On a soldering robot's beam, four guide blocks must carry the head's plate round a fixed cover strip. 200 a year.

Datum at the carriage's middle on the rail seat: u down, v right, w forward.

- Blocks: tops at w = 16, centres u = ±29, v = ±28; M3 threads ±12.5 in u and ±10 in v from each centre.
- Belt holder, same height: M3 threads at u = -2.5, v = -43.5, -16.5.
- Cover strip passing through along v: u = ±41, w = 29 to 32.
- Head plate: back at w = 36; M4 screws at u = ±50, v = ±46; seats for 4 mm pins at u = ±50, v = -12.
- Stop pins, 25 across, strike at v = ±54, u = -29, up to w = 25.
- Sensor flag on the left end: M3 at u = 13, 21, w = 20.
- Load: 85 N head, 209 N belt pull, 1.1 J at a stop. Solder dust.

The strip passes between guide blocks and head, so the carriage has to be a channel with the strip inside it. I mill it from a 6061 block and anodise it: block seats and head face are then cut true to each other, which a screwed-up channel would not guarantee.

The web is 8 mm thick, from w = 16 to 24. Two cheeks, 10 mm thick, rise to w = 36 at u = ±45 to ±55. The strip has 4 mm at each edge, 5 mm behind it and 4 mm to the head plate.

Ten millimetres of cheek leaves 3 mm beside each M4 thread, which is 12.5 mm deep, and room for two pressed 4 mm dowels. The M3 heads sink 3.5 mm into the web, with 4.5 mm left beneath them. The length of 108 mm puts both ends where the stop pins strike, on the web. The left end has two M3 threads for the flag.

CAD program (FreeCAD, mm):

```python
"""X carriage. Rides on four blocks, and reaches round the cover strip to the Z plate"""

import FreeCAD as App
import Part
from FreeCAD import Vector

UP = Vector(0, 0, 1)


def grid(xs, ys):
    return [(x, y) for x in xs for y in ys]


def level(spots, z):
    return [(x, y, z) for x, y in spots]


PITCH = {3: 0.5, 4: 0.7, 5: 0.8, 6: 1, 8: 1.25}  # ISO 261
CORE = {3: 2.5, 4: 3.3, 5: 4.2, 6: 5, 8: 6.8}
CLEAR = {3: 3.4, 4: 4.5, 5: 5.5, 6: 6.6, 8: 9}  # ISO 273
SPOT = {3: 6.5, 4: 8, 5: 10, 6: 11}  # counterbores
BLOCK_TOP = 16
BLOCK_HOLES = grid((-12.5, 12.5), (-10, 10))
CARRIAGE_T, CARRIAGE_SINK = 8, 3.5
CARRIAGE_TOP = BLOCK_TOP + CARRIAGE_T
HOLDER_SCREWS = grid((-2.5,), (-13.5, 13.5))
FLAG_SCREWS = (8, 16)
FLAG_SCREW_W = BLOCK_TOP + CARRIAGE_T / 2
CARRIAGE_HALF = 54
X_CHEEK, X_CHEEK_TOP = (45, 55), 36
Z_PLATE_SCREWS, Z_PLATE_DOWELS = grid((-46, 46), (-50, 50)), grid((-12,), (-50, 50))

# The slide's own frame: u across, v along, w off the seat of its rails
RAILS = (-29, 29)  # u
BLOCK_V = 28
BELT_U = 0
HOLDER_V = -30
SENSOR_U = 29
HOME = -1  # the end of the travel at which the sensor stands


def block_holes():
    blocks = grid(RAILS, (-BLOCK_V, BLOCK_V))
    return [(u + du, v + dv) for u, v in blocks for du, dv in BLOCK_HOLES]


def holder_holes():
    return [(BELT_U + u, HOLDER_V + v) for u, v in HOLDER_SCREWS]


def flag_holes():
    return [(SENSOR_U + HOME * u, HOME * CARRIAGE_HALF, FLAG_SCREW_W) for u in FLAG_SCREWS]


def holes(part, points, way, d, depth):
    return part.cut([Part.makeCylinder(d / 2, depth, Vector(*p), way * -1) for p in points])


def tapped(part, points, way, m, depth):
    """A blind thread, with the core hole two pitches deeper."""
    part = holes(part, points, way, m, depth)
    return holes(part, points, way, CORE[m], depth + 2 * PITCH[m])


def counterbored(part, points, way, m, depth, sink):
    part = holes(part, points, way, CLEAR[m], depth)
    return holes(part, points, way, SPOT[m], sink)


def carriage_holes(part):
    """Screws to the blocks and the belt holder, and threads for the home flag."""
    part = counterbored(part, level(block_holes() + holder_holes(), CARRIAGE_TOP), UP, 3, CARRIAGE_T, CARRIAGE_SINK)
    return tapped(part, flag_holes(), Vector(0, HOME, 0), 3, 6)


def face(spots):
    """The Z plate's x runs along the slide, and its z against u."""
    return level([(-z, x) for x, z in spots], X_CHEEK_TOP)


carriage = Part.makeBox(
    2 * X_CHEEK[1], 2 * CARRIAGE_HALF, X_CHEEK_TOP - BLOCK_TOP,
    Vector(-X_CHEEK[1], -CARRIAGE_HALF, BLOCK_TOP),
)
carriage = carriage.cut(Part.makeBox(
    2 * X_CHEEK[0], 2 * CARRIAGE_HALF, X_CHEEK_TOP - CARRIAGE_TOP,
    Vector(-X_CHEEK[0], -CARRIAGE_HALF, CARRIAGE_TOP),
))
carriage = carriage_holes(carriage)
carriage = tapped(carriage, face(Z_PLATE_SCREWS), UP, 4, 12.5)
carriage = holes(carriage, face(Z_PLATE_DOWELS), UP, 4, 9)

result = carriage
Part.show(result)
```
